Please close the top and sides of a router's control box. There is mains voltage inside, so the cover must be earthed and keep fingers out. A rear fan draws air, which has to enter low at the sides.

The chassis has a floor, front and rear wall: 188 mm wide, 256 mm deep, 111 mm high. Datum: the middle of its lower front edge. Above 39.5 mm the front leans back 22 degrees. The rear wall's upper edge is loose and needs holding.

M4 nuts wait in the chassis. On each side they are 14 and 242 mm back at 9 mm height, and 32 mm back at 94.5 mm. One is in the top, 38 mm back. Three are in the rear wall, at x -85, 0 and 85, 102 mm high. Between these three, the heads of the fan's screws reach 104 mm up and the mains inlet 102.5 mm, both outside the wall. The earth wire reaches the left side 215 mm back, 60 mm up. 3,000 boxes a year.

One bent sheet can form both sides and the top, so there is a single piece to earth and to remove. I use 1.5 mm DC01 steel, laser cut, bent and powder coated. It is 191 mm wide outside.

The front edges follow the chassis's leaning panel. At the back a short flange turns down over the rear wall and ends in three tabs, 14 mm wide, whose screws hold the wall's loose edge. Between the tabs the flange ends 104.5 mm up, 0.5 mm above the heads of the fan's screws.

Each side has twelve upright slots, 42 x 4 mm, low down. Together they open about 3,950 mm² for the fan's air, and 4 mm is too narrow for a finger.

The ten screw holes are 5 mm for M4, which leaves 1 mm of play for bending errors. A 4 mm hole in the left side takes a pressed earth stud. It must go into the bare sheet, and its thread be masked, before coating, because powder in the joint would insulate the cover from its earth wire. The cut edges are plain, not hemmed, so they have to be brushed before coating.

The part in CadQuery (millimetres):

```python
"""Cover."""

import math
import cadquery as cq

BOX_W = 188
BOX_D = 256
BOX_H = 111
BOX_KNEE = 39.5
BOX_LEAN = 22
SHEET = 1.5
BEND_R = 1
LIP = 16
LIP_SCREW = 9
COVER_OVER = 1
COVER_HOLE = 5
BOX_SETBACK = (BOX_H - BOX_KNEE) * math.tan(math.radians(BOX_LEAN))
LIP_SCREW_Y = (14, BOX_D - 14)
EAR_AT = 63
REAR_SCREW_X = (-85, 0, 85)
FLANGE_Z, TAB_Z, TAB_W = 104.5, 96, 14  # lower edges of the cover's rear flange and of its screw tabs
VENT_Y, VENT_Z, VENT_L, VENT_W, VENT_PITCH, VENTS = 120, 36, 42, 4, 8, 12
COVER_BOND_AT = (215, 60)
RIGHT = (1, 0, 0)

PANEL = cq.Plane((0, 0, BOX_KNEE), RIGHT, (0, -math.cos(math.radians(BOX_LEAN)), math.sin(math.radians(BOX_LEAN))))
EAR_SCREW = PANEL.toWorldCoords((0, EAR_AT, -LIP_SCREW))
SIDE_SCREWS = [*[(y, LIP_SCREW) for y in LIP_SCREW_Y], (EAR_SCREW.y, EAR_SCREW.z)]
TOP_SCREW_Y = BOX_SETBACK + LIP_SCREW

COVER_SHOULDER, FLANGE_ROOT, FLANGE_X = BOX_H - BEND_R, BOX_D - BEND_R, REAR_SCREW_X[-1] + TAB_W / 2
COVER_FRONT = (COVER_SHOULDER - BOX_KNEE) * math.tan(math.radians(BOX_LEAN)) - COVER_OVER

x, top = BOX_W / 2 + SHEET, BOX_H + SHEET
length = BOX_D + 2 * COVER_OVER

cavity = (
    cq.Workplane("XY", origin=(0, BOX_D / 2, 0))
    .box(BOX_W, length, BOX_H, centered=(True, True, False))
    .edges("|Y and >Z")
    .fillet(BEND_R)
)
piece = (
    cq.Workplane("XY", origin=(0, BOX_D / 2, 0))
    .box(2 * x, length, top, centered=(True, True, False))
    .edges("|Y and >Z")
    .fillet(BEND_R + SHEET)
    .cut(cavity)
)

front = (
    cq.Workplane("YZ")
    .polyline([(-COVER_OVER, BOX_KNEE), (COVER_FRONT, COVER_SHOULDER), (COVER_FRONT, top), (-COVER_OVER, top)])
    .close()
    .extrude(x, both=True)
)
rear = cq.Workplane("XY", origin=(0, FLANGE_ROOT, COVER_SHOULDER)).box(2 * x, LIP, LIP, centered=(True, False, False))
piece = piece.cut(front).cut(rear)

# holds the rear wall
flange = (
    cq.Workplane("YZ")
    .moveTo(BOX_D - LIP, top)
    .lineTo(FLANGE_ROOT, top)
    .tangentArcPoint((BOX_D + SHEET, COVER_SHOULDER), relative=False)
    .lineTo(BOX_D + SHEET, TAB_Z)
    .lineTo(BOX_D, TAB_Z)
    .lineTo(BOX_D, COVER_SHOULDER)
    .tangentArcPoint((FLANGE_ROOT, BOX_H), relative=False)
    .lineTo(BOX_D - LIP, BOX_H)
    .close()
    .extrude(FLANGE_X, both=True)
)
piece = piece.union(flange)
for a, b in zip(REAR_SCREW_X, REAR_SCREW_X[1:]):
    gap = cq.Workplane("XY", origin=((a + b) / 2, BOX_D, FLANGE_Z - LIP)).box(
        b - a - TAB_W, LIP, LIP, centered=(True, True, False)
    )
    piece = piece.cut(gap)

vents = (
    cq.Workplane("YZ")
    .center(VENT_Y, VENT_Z)
    .rarray(VENT_PITCH, 1, VENTS, 1)
    .slot2D(VENT_L, VENT_W, 90)
    .extrude(x, both=True)
)
side_holes = cq.Workplane("YZ").pushPoints(SIDE_SCREWS).circle(COVER_HOLE / 2).extrude(x, both=True)
top_hole = cq.Workplane("XY", origin=(0, TOP_SCREW_Y, BOX_H)).circle(COVER_HOLE / 2).extrude(SHEET)
rear_holes = (
    cq.Workplane("XZ", origin=(0, BOX_D, BOX_H - LIP_SCREW))
    .pushPoints([(screw_x, 0) for screw_x in REAR_SCREW_X])
    .circle(COVER_HOLE / 2)
    .extrude(-SHEET)
)
bond_hole = cq.Workplane("YZ", origin=(-x, *COVER_BOND_AT)).circle(2).extrude(SHEET)  # earth stud

result = piece.cut(vents).cut(side_holes).cut(top_hole).cut(rear_holes).cut(bond_hole)
```
